Each wheel hub of a warehouse rail cart is a tight fit on a 30 mm axle, and one M10 screw in the axle's end draws it on. This part spreads the screw's force and keeps the hub from working off.

Interfaces, from the wheel's outer face inwards:
- a round recess in the hub, 44 across and 8 deep;
- its floor, a web 4 thick with an 11 mm hole, which lies against the axle's end;
- an M10 thread in the axle behind it.

Nothing may stand out past the wheel's face, since the rail's wall is close. The wheel comes off for new tyres. Dry indoor air. 1600 a year.

Nothing may stand proud, so the screw head has to sink into the cap, and that sets the thickness. An M10 countersunk head needs 6.2 mm of cone. At 8 mm the cap fills the recess's depth exactly and keeps 1.8 mm of thickness beneath the head.

I turn it from C45 bar, drill it 11, countersink it and zinc plate it. It is 39 across: wider than the 30 mm axle end, so the web is clamped between two solid faces, and 2.5 clear of the recess all round, so it lifts out easily when a tyre is changed. The outer edge has a 1 mm chamfer.

The model, in build123d:

```python
"""Wheel cap. z = 0 is the face that lies on the hub's web; z points outwards, and the wheel's outer face is at z = 8."""

from build123d import *

CAP_D = 39
CAP_T = 8
SUNK_HEAD = 2.24
CLEAR = {3: 3.4, 4: 4.5, 5: 5.5, 6: 6.6, 8: 9, 10: 11, 12: 13.5}
UP = (0, 0, 1)
RIGHT = (1, 0, 0)
CUT = Mode.SUBTRACT
UNDER_TOP = (Align.CENTER, Align.CENTER, Align.MAX)


def at(x, y, z, way=UP):
    """A place whose z points along way; on a level axis its x points up."""
    return Plane((x, y, z), x_dir=RIGHT if way[2] else UP, z_dir=way).location


def bore(d, deep, places):
    with Locations(*places):
        Cylinder(d / 2, deep, align=UNDER_TOP, mode=CUT)


def countersink(size, deep, places):
    """A clearance hole for an ISO 10642 head."""
    bore(CLEAR[size], deep, places)
    with Locations(*places):
        Cone(size / 2, SUNK_HEAD * size / 2, (SUNK_HEAD - 1) * size / 2, align=UNDER_TOP, mode=CUT)


def turned(profile, mode=Mode.ADD, place=Pos()):
    """Revolves (diameter, z) points about z."""
    with BuildSketch(Plane(place * Plane.XZ.location)) as section:
        Polygon(*[(d / 2, z) for d, z in profile], align=None)
    revolve(section.sketch, Axis(place), mode=mode)


with BuildPart() as p:
    turned([(0, 0), (CAP_D, 0), (CAP_D, CAP_T - 1), (CAP_D - 2, CAP_T), (0, CAP_T)])
    countersink(10, CAP_T, [at(0, 0, CAP_T)])

result = p.part
```
